A 47 kg battery rides in a carrier's closed bay and must stay down over thresholds, where it can pull upward with three times its weight. Two straps share this, each over a 40 mm square tube that runs under the battery. Taking the middle of the tube's top as datum, the battery is 330 mm long along the tube and rises from 3 to 239 mm, with a soft pad on top that is 4 mm thick when squeezed. The tube has M6 threads at ±183, and the bay's walls stand at ±207; above the shelf their tops are folded in to ±193, and all that lifts out must pass between them. On top, each strap carries half of a 6 kg electronics shelf, through rubber mounts on M6 studs at ±135. Battery and shelf must lift out for service. Sixty straps are needed a year.

I bend each strap from a 30 x 3 mm strip of S235, laser cut and zinc plated, with four folds: up, over, down and out to the feet. Its inner height is 243 mm, so screwing the feet down squeezes the pad to its 4 mm and the battery can't rattle. The legs leave 1 mm at each end of the battery, enough to drop the strap on and little enough to keep the battery in place.

With the shelf the pull is 53 x 9.81 x 3 = 1.56 kN, or 390 N for each of four legs. Each foot's screw stands 15.5 mm from the middle of the leg, so the foot bends by 6.0 N m. Beside the 6.6 mm screw hole 23.4 mm of width remain, so that is 172 MPa, about three quarters of the steel's yield.

The feet end at ±192, 15 mm from the walls, and pass the walls' folded tops with 1 mm to spare at each end, so they can't be made longer. Two 6 mm holes in the top take the shelf's studs.

CAD program (FreeCAD, mm):

```python
"""Battery strap."""

import FreeCAD as App
import Part
from FreeCAD import Vector

CLEAR = {3: 3.4, 4: 4.5, 5: 5.5, 6: 6.6, 8: 9, 10: 11}
SKIN = 3
TUBE = 40
FLOOR_Z = 170
SILL_Z = FLOOR_Z + SKIN + TUBE / 2
SILL_TOP = SILL_Z + TUBE / 2
BATTERY = (540, 330, 236)
PAD_T = 3
STRAP_W = 30
STRAP_SCREW_Y = 183
MOUNT_Y = 135
BATTERY_PLAY = 1
FOAM_SQUEEZED = 4
BATTERY_Z = SILL_TOP + PAD_T
STRAP_TOP = BATTERY_Z + BATTERY[2] + FOAM_SQUEEZED + SKIN


def both_sides(half):
    """An outline from its +y half."""
    return [*half, *[(-y, z) for y, z in reversed(half)]]


def round_bends(shape, corners, r):
    """Rounds the edges across the strap at the (y, z) corners, on both sides."""
    edges = [
        e for e in shape.Edges
        if e.BoundBox.XLength > STRAP_W - 0.01
        and e.BoundBox.YLength < 0.01
        and e.BoundBox.ZLength < 0.01
        and any(abs(abs(e.CenterOfMass.y) - y) < 0.01 and abs(e.CenterOfMass.z - z) < 0.01 for y, z in corners)
    ]
    return shape.makeFillet(r, edges)


def holes(points, d, depth, z):
    """Cutters for plain holes from height z down."""
    return [Part.makeCylinder(d / 2, depth, Vector(x, y, z - depth)) for x, y in points]


def make_battery_strap():
    """Holds the battery down on its bearer and carries the shelf; origin on the bearer."""
    leg, top = (BATTERY[1] + SKIN) / 2 + BATTERY_PLAY, STRAP_TOP - SILL_TOP - SKIN / 2
    end = STRAP_SCREW_Y + 9
    inner, outer = leg - SKIN / 2, leg + SKIN / 2
    under, over = top - SKIN / 2, top + SKIN / 2

    lower = both_sides([(end, 0), (inner, 0), (inner, under)])
    upper = both_sides([(end, SKIN), (outer, SKIN), (outer, over)])
    points = [Vector(-STRAP_W / 2, y, z) for y, z in lower + upper[::-1]]
    section = Part.Face(Part.makePolygon(points + points[:1]))
    strap = section.extrude(Vector(STRAP_W, 0, 0))

    # bent to SKIN inside
    strap = round_bends(strap, [(outer, SKIN), (inner, under)], SKIN)
    strap = round_bends(strap, [(inner, 0), (outer, over)], 2 * SKIN)

    cutters = holes([(0, e * STRAP_SCREW_Y) for e in (-1, 1)], CLEAR[6], SKIN, SKIN)
    cutters += holes([(0, e * MOUNT_Y) for e in (-1, 1)], 6, SKIN, over)
    return strap.cut(cutters)


result = make_battery_strap()
Part.show(result)
```
